An outdoor fibre cable enters a cabinet through a 2.5 mm steel plate. This part stands on the plate's inner face and keeps any pull off the fibres. Datum: the entry's axis and that inner face.

- Cable of 12 to 14 mm on the axis, held by a 9 mm hose clamp.
- A post for the cable's strength rod is fixed by an M4 screw 55 mm up. Its foot lies 7 mm behind the axis, and the rod passes 6.5 mm in front of the foot.
- 200 N along the cable, possibly all on the rod.
- Must stand clear of a grommet lip, 31 mm across and 2 high, or an M25 lock nut, up to 35 across corners and 8 high.
- The part, fixed to the plate, passes through a window that ends 20 mm to one side of the axis and 35 mm behind it.
- Two per cabinet, 2,000 a year.

The clamp and the post both want a flat face beside the cable, while the entry below must stay free. So the anchor is a channel astride the entry: a web 36 wide and 65 high, 7 mm behind the axis, with legs 25 deep.

The web and its bends are cut away for the lowest 10 mm, which lets a lock nut turn underneath. The legs stand 33 apart and begin 10 mm behind the axis, so their nearest corners are 19.3 from it, 1.8 clear of the largest lock nut. They are welded to the plate.

At the feet the pull acts 21 mm from the legs' middle: 200 × 21 / 242 + 200 / 66 = 20 MPa. The post bends the web more: 200 × 6.5 = 1,300 N mm on a net 31.5 × 1.5 section is 110 MPa. Folded 1.5 mm DC01 takes that.

Two slots of 3 × 11, 14 apart, pass the clamp's band. The post's hole is 4.5 mm. The legs' upper corners are rounded at 3 for the installer's hands.

The part in OpenSCAD (millimetres):

```openscad
// Cable anchor. A channel that stands on z = 0, astride the grommet; the cable lies against y = 0, which is 7 behind the entry's axis.

$fn = 96;

T = 1.5; // thickness
R = 1.5; // inside bend radius
BEND = R + T; // outside bend radius
CORNER = 3;
M4_HOLE = 4.5;
ANCHOR_W = 36;
ANCHOR_D = 25;
ANCHOR_H = 65;
ARCH = 10;
BAND_SLOT = [3, 11]; // for a 9 mm hose clamp round the sheath
BAND_PITCH = 14;
BAND_Z = 20;
ROD_Z = 55;

eps = 0.01;

// U-shaped outline with bends of radius r, open side at y = depth
module bend_outline(r, depth) {
    x = ANCHOR_W / 2 - BEND;
    hull() {
        for (side = [-1, 1])
            translate([side * x, BEND])
                circle(r);
        translate([-x - r, BEND])
            square([2 * (x + r), depth - BEND]);
    }
}

module channel() {
    linear_extrude(ANCHOR_H)
        difference() {
            bend_outline(BEND, ANCHOR_D);
            bend_outline(R, ANCHOR_D + eps);
        }
}

// Rounds the top front corners of both flanges
module corner_cutter() {
    rotate([90, 0, 90])
        linear_extrude(ANCHOR_W + 2 * eps, center = true)
            translate([ANCHOR_D - CORNER, ANCHOR_H - CORNER])
                difference() {
                    square(CORNER + eps);
                    circle(CORNER);
                }
}

module anchor() {
    difference() {
        channel();
        corner_cutter();
        cube([ANCHOR_W + 2 * eps, 2 * BEND, 2 * ARCH], center = true);
    }
}

module band_slots() {
    for (side = [-1, 1])
        translate([side * BAND_PITCH / 2, T / 2, BAND_Z])
            cube([BAND_SLOT[0], T + 2 * eps, BAND_SLOT[1]], center = true);
}

module rod_hole() {
    translate([0, T / 2, ROD_Z])
        rotate([90, 0, 0])
            cylinder(d = M4_HOLE, h = T + 2 * eps, center = true);
}

difference() {
    anchor();
    band_slots();
    rod_hole();
}
```
